When a balancer's rope runs back in, a rubber buffer on the rope meets the housing and ends the travel. The collar sits under the buffer and passes its push to the ferrule that closes the rope's eye.

- Rope: 4 mm, running through the collar's centre.
- Buffer: 25 mm diameter, resting on the collar's top.
- Ferrule: 15 mm long, 11.1 x 7 mm in section, its centre 2 mm off the rope's axis. Its upper end carries the collar. Its edges should be covered, since hands reach here.
- The thimble's loop begins 16.5 mm below the ferrule's upper end.
- Load: about 100 N at rest, more when the tool is let go.
- The collar is threaded on before the eye is closed.
- It is in plain sight, in oil mist. 20,000 a year.

A cup turned upside down does both jobs: its floor carries the buffer and its skirt hides the ferrule.

The ferrule sits 2 mm off centre, so its far edge reaches 2 + 5.55 = 7.6 mm from the rope. The bore is therefore 16 mm, which leaves 0.4 mm. It is 16.5 mm deep, covers the ferrule with 1.5 mm to spare and ends where the loop begins.

The floor is 2.5 mm thick with a 4.5 mm hole for the rope. It rests on about 39 mm² of ferrule round the two rope legs, so 100 N gives 2.6 MPa. Outside, the collar is 21 mm across, smaller than the buffer, which therefore meets obstacles first. The rims are rounded 0.5 mm for the hand.

Aluminium 6061-T4 is light, keeps a bright surface without plating and flows well cold. A slug is pressed into the cup in one blow, its floor is pierced, and tumbling takes off the burrs.

The part in CadQuery (millimetres):

```python
"""Collar."""

import cadquery as cq

ROPE_HOLE = 4.5
COLLAR_D = 21
COLLAR_H = 19
COLLAR_BORE = 16
COLLAR_FLOOR = 2.5

bore = (
    cq.Workplane("XY")
    .circle(COLLAR_BORE / 2)
    .extrude(COLLAR_H - COLLAR_FLOOR)
    .faces(">Z")
    .edges()
    .fillet(0.4)
)

body = (
    cq.Workplane("XY")
    .circle(COLLAR_D / 2)
    .extrude(COLLAR_H)
    .edges("%CIRCLE")
    .fillet(0.5)
    .cut(bore)
    .faces(">Z")
    .workplane()
    .hole(ROPE_HOLE)
)

result = body
```
